In a pipetting head, a lead screw moves this part 26 mm up and down, and the part moves the pump's piston.

Plan positions in mm from the lead screw's axis, y toward the piston:

- Two fixed steel guide rods, Ø6, at x ±17, y 0.
- Flanged nut from above: barrel Ø10.2, flange Ø22, M3 screws at x ±8.
- Piston: Ø6, at y 22, with an M3 thread in its top. It must find its own line in the barrel.
- Magnet for the home switch: M4 screw at y 32, from above.
- In the last 6 mm the underside pushes two pins with Ø7 heads at x ±18, y 22, with 30 N in all.
- Side plates stand 50 apart. A plate lies 24 above the underside at the top of travel; nut flange and screw heads take 6.5 of that.
- No lubricant near samples.
- 50 a year.

Without lubricant, acetal runs well on steel rods, so the part is its own bearing and needs no bushes. It is a plain block milled from plate, 47 x 52 x 12, which leaves 1.5 to each side plate.

The pins push 22 mm ahead of the rods. Over 12 mm of guide, 30 N gives a couple of 30 x 22 / 12 = 55 N at the bores' ends. At a friction of 0.2 this adds 2 x 0.2 x 55 = 22 N to the screw's thrust. A thinner block would add more, and 12 still leaves room above for the nut.

The rod bores are reamed to 6.1. The nut's hole is 10.4, with two M3 threads beside it.

The piston's head sits in a Ø6.2 pocket 4 deep, held by a screw through a 3.4 hole. It can shift 0.1 sideways before it is tightened, and so lines up with its barrel. An M4 thread takes the magnet.

The model, in build123d:

```python
"""Carriage. Its underside is z = 0. The lead screw's axis stands at x = 0, y = -44, and the piston lies from it toward -y."""

from collections import namedtuple
from build123d import *

NOZZLE_Y = -66
SCREW_Y = -44
ROD_X = 17
ROD_D = 6
CARRIAGE_T = 12
CARRIAGE_W = 47
CARRIAGE_Y = (-82, -30)
NUT_BARREL = 10.2
NUT_PCD = 16
HOME_Y = -76
PISTON_D = 6
PISTON_SUNK = 4
PITCH = {1.6: 0.35, 2: 0.4, 2.5: 0.45, 3: 0.5, 4: 0.7, 5: 0.8, 6: 1, 8: 1.25, 10: 1.5, 12: 1.75, 16: 1.5}
CORE = {1.6: 1.25, 2: 1.6, 2.5: 2.05, 3: 2.5, 4: 3.3, 5: 4.2, 6: 5, 8: 6.8, 16: 14.5}
CLEAR = {1.6: 1.8, 2: 2.2, 2.5: 2.9, 3: 3.4, 4: 4.5, 5: 5.5, 6: 6.6, 8: 9, 12: 13}
DOWN = (Align.CENTER, Align.CENTER, Align.MAX)
Holes = namedtuple("Holes", "places d depth kind sink blind", defaults=("drill", 0, False))


def facing(at, way):
    return Location(Plane(at, z_dir=way))


def spots(points, z, way=1):
    return [facing((x, y, z), (0, 0, way)) for x, y in points]


def pilot_depth(holes):
    """How deep the drill's full diameter goes: in a blind hole, past the tap or the reamer."""
    return holes.depth + holes.blind * {"tap": 2 * PITCH.get(holes.d, 0), "ream": 0.8}.get(holes.kind, 0)


def drill(*sets):
    """Cuts sets of holes out of the part that is being built."""
    for holes in sets:
        with Locations(*holes.places):
            Cylinder(holes.d / 2, holes.depth, align=DOWN, mode=Mode.SUBTRACT)
            if holes.blind and holes.kind in ("tap", "ream"):
                pilot = CORE[holes.d] if holes.kind == "tap" else holes.d - 0.2
                Cylinder(pilot / 2, pilot_depth(holes), align=DOWN, mode=Mode.SUBTRACT)
                if holes.kind == "ream":
                    with Locations((0, 0, -pilot_depth(holes))):  # the drill's point
                        Cone(0, pilot / 2, 0.3 * pilot, align=DOWN, mode=Mode.SUBTRACT)
            if holes.sink:
                Cone(holes.d / 2, holes.sink / 2, (holes.sink - holes.d) / 2, align=DOWN, mode=Mode.SUBTRACT)


RODS = [(side * ROD_X, SCREW_Y) for side in (-1, 1)]
NUT_POINTS = [(side * NUT_PCD / 2, SCREW_Y) for side in (-1, 1)]


def carriage_holes():
    t = CARRIAGE_T
    return [Holes(spots([(0, SCREW_Y)], t), NUT_BARREL + 0.2, t), Holes(spots(RODS, t), ROD_D + 0.1, t, "ream"), Holes(spots(NUT_POINTS, t), 3, t, "tap"),
            Holes(spots([(0, NOZZLE_Y)], t), CLEAR[3], t), Holes(spots([(0, HOME_Y)], t), 4, t, "tap"),
            Holes(spots([(0, NOZZLE_Y)], 0, -1), PISTON_D + 0.2, PISTON_SUNK, "flat", blind=True)]


width = CARRIAGE_W
ends = CARRIAGE_Y
t = CARRIAGE_T
holes = carriage_holes()

with BuildPart() as plate:
    with BuildSketch():
        with Locations((0, sum(ends) / 2)):
            RectangleRounded(width, ends[1] - ends[0], 2)
    extrude(amount=t)
    drill(*holes)

result = plate.part
```
